The left side of a generator set's cooling pack needs an upright that carries half of two cores weighing up to 830 kg with coolant, through truck braking at 0.8 g, and by which the drained pack, 680 kg, is lifted at four top points, two on each side. Heights are from the skid's top and lengths from the skid's end: the upright stands on a 10 mm sole plate against the cores' sides, 940 mm from the centre line, where M12 threads lie at heights of 300 and 1,600 mm, 127 and 320 mm in; a steel fan box to be joined to it begins 380 mm in, and a bulkhead in the plane of the skid's end is screwed on 975 mm from the centre line at heights of 200, 950 and 1,700 mm. The radiator's top is at 2,020 mm, the wall lining is 1,091 mm from the centre line, and 120 are needed a year.

One piece has to join cores, fan box, bulkhead and lifting gear. A channel folded from 6 mm S235 does it: laser cutting puts every hole in the flat blank, and the steel welds to sole and fan box.

The web is 440 mm wide. It runs from the skid's end past both cores and laps the fan box by 60 mm. Braking puts 415 x 0.8 x 9.81 = 3,260 N on it, 1,080 mm above the sole, since much of the coolant is in the top tank; the web alone then sees 3,520,000 / (6 x 440² / 6) = 18 MPa.

The 60 mm flanges point outward, so the web lies flat on the cores and the lining is still 91 mm away. The end flange has three M6 threads for the bulkhead, which can then be fitted from outside. Both flanges have a 20 mm shackle hole 50 mm below the top. So stiff a pack can hang on two of its four slings, and half of it gives 3,340 / (20 x 6) = 28 MPa there. The bulkhead covers the end flange's hole, and must come off before the pack is lifted.

The model, in OpenSCAD:

```openscad
// Left stanchion, drawn where it stands in the set's container: x = 0 is the centre line,
// the skid's end is at y = 4640 and the skid's top at z = 600.

$fn = 96;

FLOOR = 172;
SKID_Y = [420, 4640];
SKID_Z = [FLOOR + 20, 600];
CHARGE_CORE_Y = [4260, 4380];
WATER_CORE_Y = [4390, 4636];
STANCHION_Y = [4200, SKID_Y[1]];
CORE_HALF = 940;
WATER_Z = [640, 2620];
SOLE_T = 10;
STANCHION_T = 6;
CORE_BOLT_Z = [900, 2200];
BULKHEAD_SCREW_Z = [800, 1550, 2300];
CLEAR_12 = 13.5;
BEND = 1.25;  // inside radius of a fold, in sheet thicknesses

FLANGE = 60;
eps = 0.1;

hand = -1;

x = CORE_HALF;
y0 = STANCHION_Y[0];
y1 = STANCHION_Y[1];

function middle(bay) = (bay[0] + bay[1]) / 2;

// A rectangle with its two corners on the low x side rounded.
module rounded_back(x0, x1, y0, y1, r) {
    hull() {
        for (y = [y0 + r, y1 - r])
            translate([x0 + r, y]) circle(r);
        translate([x1 - 1, y0]) square([1, y1 - y0]);
    }
}

// The section of the folded sheet, open towards +x.
module channel(t) {
    inside = BEND * t;
    difference() {
        rounded_back(x, x + FLANGE, y0, y1, inside + t);
        rounded_back(x + t, x + FLANGE + eps, y0 + t, y1 - t, inside);
    }
}

module drill_x(start, end, d) {
    translate([start - eps, 0, 0])
        rotate([0, 90, 0])
            cylinder(d = d, h = end - start + 2 * eps);
}

module drill_y(start, end, d) {
    translate([0, start - eps, 0])
        rotate([-90, 0, 0])
            cylinder(d = d, h = end - start + 2 * eps);
}

module stanchion() {
    difference() {
        translate([0, 0, SKID_Z[1] + SOLE_T])
            linear_extrude(WATER_Z[1] - SKID_Z[1] - SOLE_T)
                channel(STANCHION_T);

        for (y = [middle(CHARGE_CORE_Y), middle(WATER_CORE_Y)], z = CORE_BOLT_Z)
            translate([0, y, z])
                drill_x(x, x + STANCHION_T, CLEAR_12);

        for (z = BULKHEAD_SCREW_Z)
            translate([x + 35, 0, z])
                drill_y(y1 - STANCHION_T, y1, 6);

        // for the shackles that lift the pack
        translate([x + 35, 0, WATER_Z[1] - 50])
            drill_y(y0, y1, 20);
    }
}

if (hand < 0)
    mirror([1, 0, 0]) stanchion();
else
    stanchion();
```
